- This part is the upright wall of a ballast box on a tow tug's rear fender. Two boxes per tug, 160 walls a year.
- Datum: x forward from the drive axle, y outward from the centre line, z from the floor.
- Below: a flat shelf and the top edge of its skirt, both at z = 546. Above: a 3 mm roof sheet, welded on, whose upper face is at z = 658.
- The roof's edge runs (−150, 256), (−150, 490), (187, 490), (275, 440), with 6 mm corners at the second and third points.
- The frame at y = 255 and a bulkhead at x = 276 already close the other two sides.
- Behind the roof's back edge the fender's shoulder stands upright at x = −153, from the shelf to about the roof's level.
- Ballast inside reaches x = −143 and y = 483, and stays 7 mm inside the slanting edge.
- A bolt through the roof clamps ballast and spacer, together 109 mm high.
- Outdoor use, knocks from passing trolleys.

Frame and bulkhead close two sides of the box, so the wall needs only three legs: the back, the outside and the slanting front corner. The shoulder closes the back too, but the roof isn't fixed to it: the back leg carries the roof's rear edge, 3 mm clear of the shoulder. One strip of 3 mm DC01 does this with two bends, 90° and about 30°. It is laser cut, bent, welded to the roof and powder coated with it.

The strip is 109 mm high, from the shelf at 546 to the underside of the roof at 655. The clamped stack is also 109 mm as drawn, and that doesn't surely seat the wall: rolling tolerance and paint can make the three plates over 1 mm higher, and the wall then hangs clear of shelf and skirt. The spacer must be faced to suit its plates, so that the stack ends 0.5 mm below the strip. The bolt then draws the roof down and seats the wall as it tightens the ballast.

An inside bend radius of 3 mm gives 6 mm outside and meets the roof's corners. The inner face then stands 4 mm clear of the ballast, enough to lower the cover over the plates without scraping the paint.

The ends stop 1 mm short of frame and bulkhead. The strip is symmetrical about its mid-height, so one part fits both sides when turned over.

The model, in build123d:

```python
"""Upper cover band. x and y are the tug's; z = 0 is the strip's mid-height, 600.5 above the floor."""

from build123d import *

DECK_Z = 658
BULKHEAD_X = 276
REAR_Y, AXLE_PLATE_T = 243, 12
AXLE_PLATE_Y = REAR_Y + AXLE_PLATE_T
TAIL_X = -285
FENDER_Y = 490
FENDER_Z = 546
COVER_Y, COVER_T = 440, 3
FENDER_PLAN = [(TAIL_X, COVER_Y), (-197, FENDER_Y), (187, FENDER_Y), (BULKHEAD_X - 1, COVER_Y)]
SHOULDER_X = -153


def outline(corners, plane=Plane.XY):
    """A sketch through the corners; a third number rounds that corner."""
    points = [corner[:2] for corner in corners]
    if sum(a[0] * b[1] - a[1] * b[0] for a, b in zip(points, points[1:] + points[:1])) < 0:
        points.reverse()
    with BuildSketch(plane) as sketch:
        Polygon(*points, align=None)
        for u, v, radius in (corner for corner in corners if len(corner) > 2):
            fillet(sketch.vertices().sort_by_distance((u, v, 0))[0], radius)
    return sketch.sketch


def folded(line, thickness, radius, plane=Plane.XY):
    """The section of a sheet whose outer face follows the line clockwise; a third number is that bend's own inside radius."""
    points = [Vector(*corner[:2]) for corner in line]
    normals = [(b - a).normalized().cross(Vector(0, 0, 1)) for a, b in zip(points, points[1:])]
    outer, inner = [], []
    for k, (corner, here) in enumerate(zip(line, points)):
        before, after = normals[max(k - 1, 0)], normals[min(k, len(normals) - 1)]
        behind = here + (before + after) * (thickness / (1 + before.dot(after)))
        inside = corner[2] if len(corner) > 2 else radius
        radii = [(inside + thickness,), (inside,)][::1 if before.cross(after).Z < 0 else -1] if 0 < k < len(line) - 1 else [(), ()]
        outer.append((here.X, here.Y, *radii[0]))
        inner.append((behind.X, behind.Y, *radii[1]))
    return outline(outer + inner[::-1], plane)


UPPER_BACK, UPPER_INNER = SHOULDER_X + 3, AXLE_PLATE_Y + 1
UPPER_BAND_H = DECK_Z - COVER_T - FENDER_Z

with BuildPart() as band:
    extrude(folded([(UPPER_BACK, UPPER_INNER), (UPPER_BACK, FENDER_Y), *FENDER_PLAN[2:]], COVER_T, 3), UPPER_BAND_H / 2, both=True)

result = band.part
```
